Carries a pallet truck's navigation head and signals, and hides their cables. Datum: top of the foot plate; centre line.
- Foot plate: 260 × 103 mm, with a cable opening 140 × 57 mm. Screw heads leave 215 mm between them.
- Head, under 5 kg: 212 mm wide inside, on two M5 screws at ±66, height 891.5. Its back has an opening, 82 mm wide at height 860.5 and 114 at 925.5, to be kept clear.
- Front: spotlight on two M5 screws at ±24, height 810.5, and its lead at 710.5. Voice alarm inside, 76 × 100 × 48 mm, four M5 screws at ±27.5 and ±40 about height 599.5.
- Each side: a 22 mm lamp at 790.5, a 10 mm aerial stud at 315.5.
- Rear cover: six M4 screws at ±78, heights 205.5, 555.5 and 905.5.
- The head must not sway as the truck brakes.

A closed tube would be stiff but hard to wire. I fold a channel from 3.04 mm S235, open to the rear, with 26 mm lips that take the cover's screws. It is 190 mm wide, 81 deep and 925 high, and fits between the foot's screws and inside the head.

A 5 kg head braked at a full 1 g pushes with 50 N. The section's second moment is about 1.1 × 10⁶ mm⁴, so the top moves 50 × 925³/(3 × 210,000 × 1.1 × 10⁶) = 0.06 mm. The mast itself adds no sway worth counting.

All holes are cut flat before folding, except those for the clinch nuts, which are drilled. These nuts sit in the front and the lips, so head, spotlight and cover are screwed on from outside with nobody holding a nut. Two 20 mm holes take grommets, one for the spotlight's lead and one spare. The top of the front is cut to the same trapezoid as the head's opening. The foot is welded on.

The part in build123d (millimetres):

```python
"""Mast. It is drawn in the truck's place: z counts from the floor, and the foot plate's top lies at z = 994.53. The front faces -y, at y = 325."""

from build123d import *

T3 = 3.04
T10 = 9.53
R3 = 4
CLEAR = {3: 3.4, 4: 4.5, 5: 5.5, 6: 6.6, 8: 9, 10: 11, 16: 17}  # clearance holes
CLINCH = {4: (5.4, 7.9), 5: (6.4, 8.7)}  # self-clinching nuts: hole, body
SIDES = (-1, 1)
BUTTON_HOLE = 22.5  # IEC 60947-5-1 panel hole
MAST_W, MAST_Y, MAST_TOP = 190, 325, 1920
MAST_D, MAST_LIP = 81, 26
MAST_MID = MAST_Y + MAST_D / 2
NOTCH_Z, NOTCH_LOW, NOTCH_HIGH = 1855, 41, 57
ALARM_Z, ALARM_SCREWS = 1594, [(a * 27.5, b * 40) for a in SIDES for b in SIDES]
GROMMET_Z, GROMMET_D, SPARE_GROMMET_Z = 1705, 20, 1195
LAMP_Z = 1785
AERIAL_Z = 1310
SPOT_Z = 1805
SPOT_SCREW_X = 24
BRACKET_SCREWS = [(s * SPOT_SCREW_X, SPOT_Z) for s in SIDES]
HEAD_SCREWS = [(s * 66, 1886) for s in SIDES]
COVER_SCREWS = [(s * (MAST_W / 2 - 17), z) for s in SIDES for z in (1200, 1550, 1900)]
SHELF_TOP = 985
CUT = Mode.SUBTRACT


def rounds(d, start, end, points=((0, 0),), plane=Plane.XY, mode=Mode.ADD):
    """Cylinders square to a plane, from start to end, in the open part."""
    with Locations(*[plane.location * Pos(u, v, (start + end) / 2) for u, v in points]):
        Cylinder(d / 2, abs(end - start), mode=mode)


def outline(points, radii=0):
    """A polygon with a radius at each corner."""
    radii = radii if isinstance(radii, list) else [radii] * len(points)
    with BuildSketch() as sketch:
        with BuildLine():
            Polyline(*points, close=True)
        make_face()
        for point, r in zip(points, radii):
            if r:
                fillet(sketch.vertices().sort_by_distance((*point, 0))[0], r)
    return sketch.sketch


def bent(points, t, r):
    """The section of a bent sheet: the points run along one face, the metal lies to their left, r is the inside radius."""
    near = [Vector(*p) for p in points]
    ways = [(b - a).normalized() for a, b in zip(near, near[1:])]
    left = [Vector(-w.Y, w.X) for w in ways]
    far = [p + (a + b) * (t / (1 + a.dot(b))) for p, a, b in zip(near, left[:1] + left, left + left[-1:])]
    inward = [a.cross(b).Z > 0 for a, b in zip(ways, ways[1:])]
    radii = [0, *[r + t * k for k in inward], 0, 0, *[r + t * (not k) for k in inward[::-1]], 0]
    return outline([(p.X, p.Y) for p in near + far[::-1]], radii)


def moved(points, by):
    return [(u + by[0], v + by[1]) for u, v in points]


FRONT = Plane.XZ  # sketches seen from the front: x, z; its normal is -y
SIDE = Plane.YZ  # sketches seen from the right: y, z; its normal is +x


def notch():
    """The window under the head."""
    return outline([(-NOTCH_LOW, NOTCH_Z), (NOTCH_LOW, NOTCH_Z), (NOTCH_HIGH, MAST_TOP), (-NOTCH_HIGH, MAST_TOP)], [5, 5, 0, 0])


half, back = MAST_W / 2, MAST_Y + MAST_D
with BuildPart() as mast:
    with BuildSketch(Plane.XY.offset(SHELF_TOP + T10)):
        add(bent([(MAST_LIP - half, back), (-half, back), (-half, MAST_Y), (half, MAST_Y), (half, back), (half - MAST_LIP, back)], T3, R3))
    extrude(amount=MAST_TOP - SHELF_TOP - T10)
    with BuildSketch(FRONT.offset(-MAST_Y)):
        add(notch())
    extrude(amount=-T3, mode=CUT)
    for d, points in ((CLEAR[5], moved(ALARM_SCREWS, (0, ALARM_Z))), (GROMMET_D, [(0, GROMMET_Z), (0, SPARE_GROMMET_Z)]), (CLINCH[5][0], HEAD_SCREWS + BRACKET_SCREWS)):
        rounds(d, -MAST_Y, -MAST_MID, points, FRONT, CUT)
    rounds(CLINCH[4][0], -back, -MAST_MID, COVER_SCREWS, FRONT, CUT)
    rounds(BUTTON_HOLE, -half, half, [(MAST_MID, LAMP_Z)], SIDE, CUT)
    rounds(10.5, -half, half, [(MAST_MID, AERIAL_Z)], SIDE, CUT)

result = mast.part
```
